One side of a robot's shoulder crank hangs on this axle, which turns with the crank through up to 120° in a sealed 80 × 140 × 40 mm spherical roller bearing. Measured from the crank's middle plane, the crank's hub reaches from −55 to 55 mm with an 80 mm bore, of which another part's spigot uses the last 10 mm at the −55 end, and the bearing lies at 160 to 200 mm in an arm whose inner face is at 154. At the drive's peak torque the bearing carries up to 55 kN radially and no thrust; it must stay on the axle when the crank is hung in the arm, and the yearly need is 300.

This is a cantilever: 55 kN acts at the bearing's middle, 125 mm from the hub's face, so the root sees 6.9 kN m. At 80 mm diameter that is 137 MPa, and in the relief at the step 145 MPa before the notch, which calls for heat-treated 42CrMo4.

The shank is pressed 95 mm into the hub with 0.06 mm of interference and stops 5 mm short of the other part's spigot. Between hub and bearing the axle grows to 92 mm. That stiffens the free length, where stress falls to 90 MPa, and gives one shoulder against the hub and another against the bearing's inner ring.

A circlip groove 76.5 mm in diameter holds the ring from outside. It lies beyond the load, with 8 mm of shaft from its flank beside the ring to the end; 5.35 mm of that stand behind the groove and back up the circlip. Press seat and journal are ground in one holding, so that the bearing runs in line with the crank's bore.

Each seat ends at the 92 mm collar in a relief, 4 mm wide and 0.5 mm deep with a 2.5 mm radius. A grinding wheel cannot finish a sharp inside corner, and at the hub's face a crack would start there, where bending is highest. The hub does not touch the relief, so the root's floor, 79 mm in diameter, lies up to 128 mm from the load and sees 145 MPa before the notch. The radius rises 2 mm above the seat. The bearing's ring clears it with its own rounded corner, but the crank's bore has a sharp edge at that face, and the hub would ride on the radius and stop 1 mm short of the collar. The crank's designer is therefore asked for a 2.5 mm chamfer there. The relief takes 4 mm of the shank's grip; the chamfer lies within that width, so it costs no more.

CAD program (CadQuery, mm):

```python
"""Crank axle."""

import math
import cadquery as cq

PRESS = 0.03        # interference of a roller bearing's inner ring on its journal
DRIVE_FIT = 0.06    # interference of the axle in the crank's hub
RELIEF = (4, 0.5, 2.5)   # width, depth and radius of a ground seat's relief at the collar; the crank's bore needs a 2.5 chamfer to clear the radius
BEARING_BORE, BEARING_WIDTH = 80, 40   # sealed spherical roller bearing BS2-2216-2RS
CLIP_GROOVE, CLIP_WIDTH = 76.5, 2.65   # DIN 471, by shaft
AXLE_BEARING_Y = -160
CRANK_HUB_HALF = 55
HUB_PILOT = 80
AXLE_CLIP = BEARING_WIDTH - AXLE_BEARING_Y
COLLAR = 46         # radius

hub = (HUB_PILOT + DRIVE_FIT) / 2
journal = (BEARING_BORE + PRESS) / 2
end = AXLE_CLIP + 8

# the relief rises to the seat in a rounded slope
width, depth, r = RELIEF
slope = math.atan2(depth, 1)
leg = 1.5 * math.tan(slope / 2)
dx, dz = leg * math.sin(slope), leg * math.cos(slope)
hub_relief = hub - depth
journal_relief = journal - depth
hub_bend = CRANK_HUB_HALF - width + 1
journal_bend = -AXLE_BEARING_Y + width - 1

result = (
    cq.Workplane("XZ")
    .moveTo(0, -40)
    .lineTo(hub - 1.5, -40)
    .lineTo(hub, -38.5)
    # hub seat's relief
    .lineTo(hub, CRANK_HUB_HALF - width)
    .lineTo(hub_relief + dx, hub_bend - dz)
    .tangentArcPoint((hub_relief, hub_bend + leg), relative=False)
    .lineTo(hub_relief, CRANK_HUB_HALF - r)
    .tangentArcPoint((hub_relief + r, CRANK_HUB_HALF), relative=False)
    # collar
    .lineTo(COLLAR - 1, CRANK_HUB_HALF)
    .lineTo(COLLAR, CRANK_HUB_HALF + 1)
    .lineTo(COLLAR, -AXLE_BEARING_Y - 1)
    .lineTo(COLLAR - 1, -AXLE_BEARING_Y)
    # journal's relief
    .lineTo(journal_relief + r, -AXLE_BEARING_Y)
    .tangentArcPoint((journal_relief, -AXLE_BEARING_Y + r), relative=False)
    .lineTo(journal_relief, journal_bend - leg)
    .tangentArcPoint((journal_relief + dx, journal_bend + dz), relative=False)
    .lineTo(journal, -AXLE_BEARING_Y + width)
    # circlip's groove
    .lineTo(journal, AXLE_CLIP)
    .lineTo(CLIP_GROOVE / 2, AXLE_CLIP)
    .lineTo(CLIP_GROOVE / 2, AXLE_CLIP + CLIP_WIDTH)
    .lineTo(journal, AXLE_CLIP + CLIP_WIDTH)
    .lineTo(journal, end - 1.5)
    .lineTo(journal - 1.5, end)
    .lineTo(0, end)
    .close()
    .revolve(360, (0, 0, 0), (0, 1, 0))
)
```
